A folding arm leads the cables of a rack drawer, and each of its two ends turns on an upright pivot fixed to 1 mm sheet; one pivot stands on its sheet, the other hangs below it. The sheet's far face must stay flush. Measured from the near face, the arm's link may occupy 2.0 to 18.0 mm. The link is a channel 15.8 mm high overall, whose two 1.2 mm flanges have reamed 6.00 mm bores. It is 245 mm long to the elbow, and the elbow should sag less than 1 mm from play at the pivot. Arm and harness hang less than 2 N on each pivot. The link swings through about 70 degrees each time the drawer opens. The link has to come off for service. Room from the sheet's near face is 22 mm. At two per console, 6,000 a year are needed.

Sag decides the shape. The shank runs through both flanges of the link, so play acts over 15.8 mm of height: 0.04 mm x 245 / 15.8 is 0.6 mm at the elbow. One flange alone would let the link tip much further. The shank is therefore turned to 5.96 mm.

A flange 14 mm across and 2 mm thick seats the pivot square on the sheet, and carries the link where the pivot stands. A groove 18 mm from the sheet takes a standard 4 mm E-clip, which carries the link where the pivot hangs. It leaves the link 0.2 mm of end play and comes off for service. An M3 thread in the foot takes a countersunk screw through the sheet, so the far side stays flush.

All of this is round, so it is turned from free-cutting steel bar and nickel plated.

The model, in OpenSCAD:

```openscad
// Arm pivot. Screwed flat to the sheet. Both flanges of a link bear on its shank, so that the elbow doesn't sag below the rack unit.

$fn = 96;

PIVOT_D = 6;
PIVOT_PLAY = 0.04;
PIVOT_FLANGE = [14, 2];
PIVOT_GROOVE = 18;
PIVOT_L = 20;
PIVOT_TAP = 6;
PIVOT_CHAMFER = 0.3;

// DIN 6799 4
CLIP_T = 0.7;
CLIP_GROOVE = 4;

eps = 0.01;

module groove() {
    translate([0, 0, PIVOT_GROOVE])
        difference() {
            cylinder(r = PIVOT_D, h = CLIP_T + 0.1);
            translate([0, 0, -eps])
                cylinder(d = CLIP_GROOVE, h = CLIP_T + 0.1 + 2 * eps);
        }
}

module shank() {
    d = PIVOT_D - PIVOT_PLAY;
    hull() {
        cylinder(d = d, h = PIVOT_L - PIVOT_CHAMFER);
        cylinder(d = d - 2 * PIVOT_CHAMFER, h = PIVOT_L);
    }
}

module pivot() {
    difference() {
        union() {
            cylinder(d = PIVOT_FLANGE[0], h = PIVOT_FLANGE[1]);
            shank();
        }
        groove();
        translate([0, 0, -eps]) {
            cylinder(d = 3, h = PIVOT_TAP + eps);
            cylinder(d = 2.5, h = PIVOT_TAP + 1 + eps);
        }
    }
}

pivot();
```
